An underwater glider's pressure hull is built from short cylinders. This one joins the rear bulkhead to the section that carries the wings. Stations run forward from its rear face.

- Outside diameter 200 mm; the next section's face stands at 190.
- Rear neighbour: a spigot 34 long, radius 93.9 for the first 10 mm and 92.8 beyond. It carries two 180 × 3.5 O-rings at 18 and 26, and three M4 threads at 7, 120 degrees apart.
- Front neighbour: a socket 188 mm in diameter for 11 mm, tapering to 186 and ending 35 deep. Its three M4 screws lie 7 mm from the joint, 120 degrees apart and in line with the rear ones.
- An internal frame disc, radius 81.5 and 4 thick, must rest at 188 to 192 and slide in from the rear.
- Seawater at 15.1 MPa outside, near vacuum inside; 474 kN end load.
- Opened for service; lathe length 300 mm.
- 12 a year.

Pressure and weight both matter, so I turn this section all over from heavy 6061-T6 tube, then anodise and paint it. A 7.5 mm wall sees 209 MPa round and 105 MPa along its inner face, 181 combined, against 240 yield.

The rear end is a 186 mm socket with a wider 188 mm land at its mouth. The screw holes open in that land, so the O-rings pass them untouched. The front end is a matching spigot with two grooves. Their floors lie 2.8 mm below the next socket's wall, which squeezes 3.5 mm cord by 20 per cent.

A ring rib runs from 183 to 207, and its crest, of 82 mm radius, from 188 to 202. It stiffens the hull, carries the frame disc with 0.5 mm of play, and gives the M4 holes blind depth: they go 8.4 mm in, where the spigot alone is under 7 thick. Sloped sides guide the disc in. Two slots in the mouth take a pry bar. Overall length is 224 mm, within the lathe.

The model, in build123d:

```python
"""Aft hull."""

import math
from build123d import *

FORE = (1, 0, 0)
PORT = (0, 1, 0)
LEAD_IN = 0.5
COARSE = {3: 0.5, 4: 0.7, 5: 0.8, 6: 1}  # ISO 261 pitches
CLEAR = {3: 3.4, 4: 4.5, 5: 5.5}  # ISO 273 medium holes
SUNK_HEAD, SUNK_BY = 2.24, 0.2  # ISO 10642 head in diameters, and how far it lies under the skin
HULL_R = 100
AFT_HULL_L = 190
WALL = 7.5  # turned round within 0.05; at 1500 m and that far out of round the hull bears 185 MPa combined, and with its ribs it buckles at 28 MPa
SEAT_R, SEAT_L, SEAT_LEAD, SEAT_ANGLE = 93, 35, 1, 20
MOUTH_LEAD = 2  # this chamfer keeps the end load in the outer half of the wall
LAND_R, LAND_L = SEAT_R + SEAT_LEAD, 11  # the screw holes open in this wider land, which the O-rings pass untouched
SPIGOT_R, SPIGOT_L, SPIGOT_BORE_R, STEP_R, STEP_L = SEAT_R - 0.08, 34, 87, LAND_R - 0.1, LAND_L - 1  # 0.1 of play is left after anodising
BAND_R, BAND_L, BAND_BACK, BAND_LEAD = 82, 12, 7, 5  # the ring rib under each spigot, with a lead-in for the frame
GROOVES = (18, 26)
GROOVE_W = 4.7
GROOVE_R = 90.2
HULL_SCREW_AT, HULL_SCREW_CLOCK, HULL_TAP = 7, (0, 120, 240), 7.3  # their holes are cut after coating, so the screws bond each section to the zinc anode on the rear bulkhead
PRY_SLOT = (8, 1.5)  # two in each mouth


def clock(r, angle):
    return r * math.sin(math.radians(angle)), r * math.cos(math.radians(angle))


def spot(point, way, across=None):
    """A place whose z axis points along the way."""
    return Plane(origin=point, z_dir=way, x_dir=across or (PORT if abs(way[0]) > 0.9 else None)).location


def radial(x, r, angle):
    return spot((x, *clock(r, angle)), (0, *clock(1, angle)), FORE)


def lower(places, depth):
    return [place * Pos(0, 0, -depth) for place in places]


def hull_screws(x, r=HULL_R - SUNK_BY):
    return [radial(x + HULL_SCREW_AT, r, angle) for angle in HULL_SCREW_CLOCK]


def half_section(*points):
    """Points (along, radius), for a revolve about X."""
    with BuildSketch() as sketch:
        Polygon(*points, align=None)
    return sketch.sketch


def drill(places, d, depth, start=0):
    with Locations(*lower(places, start)):
        Cylinder(d / 2, depth - start, align=(Align.CENTER, Align.CENTER, Align.MAX), mode=Mode.SUBTRACT)


def tap(places, d, depth, pitch=None):
    """A thread at its major diameter, and the run-on of its tap drill."""
    pitch = pitch or COARSE[d]
    drill(places, d, depth, -LEAD_IN)
    drill(places, round(d - pitch, 1), depth + 1.6 * pitch)


def sink(places, d):
    """A 90 degree countersink of that diameter at the places."""
    with Locations(*lower(places, -1)):
        Cone(0, d / 2 + 1, d / 2 + 1, align=(Align.CENTER, Align.CENTER, Align.MAX), mode=Mode.SUBTRACT)


def sunk_holes(places, d, depth):
    drill(places, CLEAR[d], depth, -LEAD_IN)
    sink(places, SUNK_HEAD * d)


def grooved(r, places, root_d, width):
    """Points (radius, height) up a shank with O-ring grooves at those heights."""
    return [(radius, z + side * width / 2) for z in places for side, radius in ((-1, r), (-1, root_d / 2), (1, root_d / 2), (1, r))]


def seat():
    """From the mouth over the screws' land to the end of the O-rings' seat."""
    return [(0, LAND_R + MOUTH_LEAD), (MOUTH_LEAD, LAND_R), (LAND_L, LAND_R), (LAND_L + SEAT_LEAD / math.tan(math.radians(SEAT_ANGLE)), SEAT_R), (SEAT_L, SEAT_R)]


def cut_mouth():
    """Three countersunk holes and two pry slots."""
    sunk_holes(hull_screws(0), 4, WALL)
    Box(2 * PRY_SLOT[1], 3 * HULL_R, PRY_SLOT[0], mode=Mode.SUBTRACT)


def spigot(grooves=GROOVES, outside=SPIGOT_R):
    """From the shoulder over the grooves to the end face."""
    walls = [(u, r) for r, u in grooved(outside, grooves, 2 * GROOVE_R, GROOVE_W)]
    return [(0, STEP_R), (STEP_L, STEP_R), (LAND_L, outside), *walls, (SPIGOT_L - SEAT_LEAD, outside), (SPIGOT_L, outside - SEAT_LEAD)]


def spigot_bore(band=BAND_L):
    return [(SPIGOT_L, SPIGOT_BORE_R), (band + SPIGOT_BORE_R - BAND_R, SPIGOT_BORE_R), (band, BAND_R)]


def band_back(length):
    """From the wall up to the crest of the rib under a section's spigot."""
    return [(length - BAND_BACK, HULL_R - WALL), (length - BAND_BACK, BAND_R + BAND_LEAD), (length - BAND_BACK + BAND_LEAD, BAND_R)]


def hull_section(length, ribs=()):
    """A seat at the aft end, and a spigot on a ring rib at the fore end."""
    fore = [(length + u, r) for u, r in ((0, HULL_R), *spigot(), *spigot_bore())]
    revolve(half_section((0, HULL_R), *seat(), (SEAT_L, HULL_R - WALL), *(corner for rib in ribs for corner in rib), *band_back(length), *reversed(fore)), Axis.X)
    cut_mouth()
    tap(hull_screws(length, STEP_R), 4, HULL_TAP)


with BuildPart() as hull:
    hull_section(AFT_HULL_L)

result = hull.part
```
